Two of these work back to back in one air cylinder and drive a gripper's fingers apart at the top. At two a gripper, that is 3,000 a year.

Measure from the cylinder's middle. The bore is 13 mm, in anodised aluminium, greased, and keeps its full diameter to 13.6 mm. Air at up to 8 bar enters at the middle through a 3 mm hole in the wall and must get between the pistons even when both are home. Each then has its own half of the bore.

The outer end pushes an aluminium nose, 8 mm wide with a 2.5 mm radius. At home the nose touches at 13.5 mm, 3 mm off the bore's axis; it moves out 6 mm and slides to the axis on the way. The seal is a bought lip ring, 10 x 13 x 2.1 mm, and must stay in the full bore. A spring returns the piston with only 7 N, so it must not stick.

At 8 bar the piston pushes with 106 N, which is little for any metal, so sliding decides the material. Brass is softer than the anodised bore and spares it, and it turns quickly from bar.

The diameter is 12.94 mm, 0.06 under the bore. The length of 13.4 mm fills the half bore from just off the middle to the nose, which gives about 12 mm of guidance at home, where the nose pushes off centre. A 4 mm pip, 0.3 mm high, on the inner end keeps the faces apart for the air.

The seal groove is 10 mm in diameter and 2.5 mm wide, and starts 2.5 mm from the inner end. After the full stroke it is still 2.5 mm inside the bore's end. Its edges are broken by 0.15 mm.

The outer end is flat with a 0.8 mm rim radius. At 3 mm off the axis the flat is still 9.6 mm wide, so the nose bears on its full width.

The model, in OpenSCAD:

```openscad
// Piston. The pip stands on z = 0 and the end that pushes the nose looks up.

$fn = 96;

PISTON_D = 12.94;
PISTON_L = 13.4;
PISTON_CHAMFER = 0.3;
PISTON_RIM_R = 0.8;
PIP_D = 4;  // keeps the chamber open when both pistons are home
PIP_L = 0.3;
GROOVE_D = 10;  // housing P10, JIS B 2406: 10 x 13 x 2.5
GROOVE_W = 2.5;
GROOVE_AT = 2.5;
GROOVE_CHAMFER = 0.15;

radius = PISTON_D / 2;
groove_end = GROOVE_AT + GROOVE_W;

// The half section (radius, z) of the piston, ready to revolve about Z.
module half_section() {
    rim = [for (a = [0:5:90])
        [radius - PISTON_RIM_R + PISTON_RIM_R * cos(a),
         PISTON_L - PISTON_RIM_R + PISTON_RIM_R * sin(a)]];

    polygon(concat(
        [
            [0, 0],
            [PIP_D / 2, 0],
            [PIP_D / 2, PIP_L],
            [radius - PISTON_CHAMFER, PIP_L],
            [radius, PIP_L + PISTON_CHAMFER],
            [radius, GROOVE_AT - GROOVE_CHAMFER],
            [radius - GROOVE_CHAMFER, GROOVE_AT],
            [GROOVE_D / 2, GROOVE_AT],
            [GROOVE_D / 2, groove_end],
            [radius - GROOVE_CHAMFER, groove_end],
            [radius, groove_end + GROOVE_CHAMFER]
        ],
        rim,
        [[0, PISTON_L]]
    ));
}

module piston() {
    rotate_extrude() half_section();
}

piston();
```
